- A loose crockery shelf in a cupboard on wheels. The user moves it to another height without tools.
- Datum: x from the middle of the cupboard, y from its walls' front edges.
- Walls: inner faces at x = ±180. Back panel: front face at y = 345. Shut door: back at y = -3.
- It rests on four bought pins, at y = 37 and 309 on both walls. Each projects 8 mm. The first 1 mm is a round collar, 8 mm across; the rest is 8 mm wide with a flat top, 2.5 mm above the pin's centre.
- Load: 50 N of plates, up to 270 mm across.
- It must not slide out or forward against the door when the cabinet is rolled and stopped.
- 9,000 a year, three to a cabinet.

Rolling is the problem to solve: a plain board on pins would slide. I cut a notch in the underside over each pin, 9 mm wide for the 8 mm pin and 4 mm deep. The shelf then has 0.5 mm of play each way and comes out when lifted 4 mm. The notches run 11 mm in from the ends, past the pins' tips, and a router cuts them all from one face.

The board is 15 mm plywood, 357 mm wide, which leaves 0.5 mm beside each collar. With 1 mm of edging on the front it is 330 mm deep and ends 2 mm short of the back panel.

Under 50 N in the middle it sags 50 x 357³ / (48 x 5,000 x 92,800) = 0.1 mm, so it needs no stiffening rib.

The model, in CadQuery:

```python
"""Shelf. y runs from the front of its edging, 13 mm behind the walls' front edges; z from its underside."""

import cadquery as cq

board_t = 15
band_t = 1
shelf_w, shelf_y = 357, 13
shelf_d, notch_w, notch_reach, notch_depth = 330, 9, 6.5, 4
pin_y = (37, 309)

notches = (
    cq.Workplane("XY")
    .pushPoints([(x, y - shelf_y) for x in (-shelf_w / 2, shelf_w / 2) for y in pin_y])
    .slot2D(2 * notch_reach + notch_w, notch_w)
    .extrude(notch_depth)
)

shelf = (
    cq.Workplane("XY", origin=(0, band_t, 0))
    .box(shelf_w, shelf_d - band_t, board_t, centered=(True, False, False))
    .cut(notches)
)

result = shelf
```
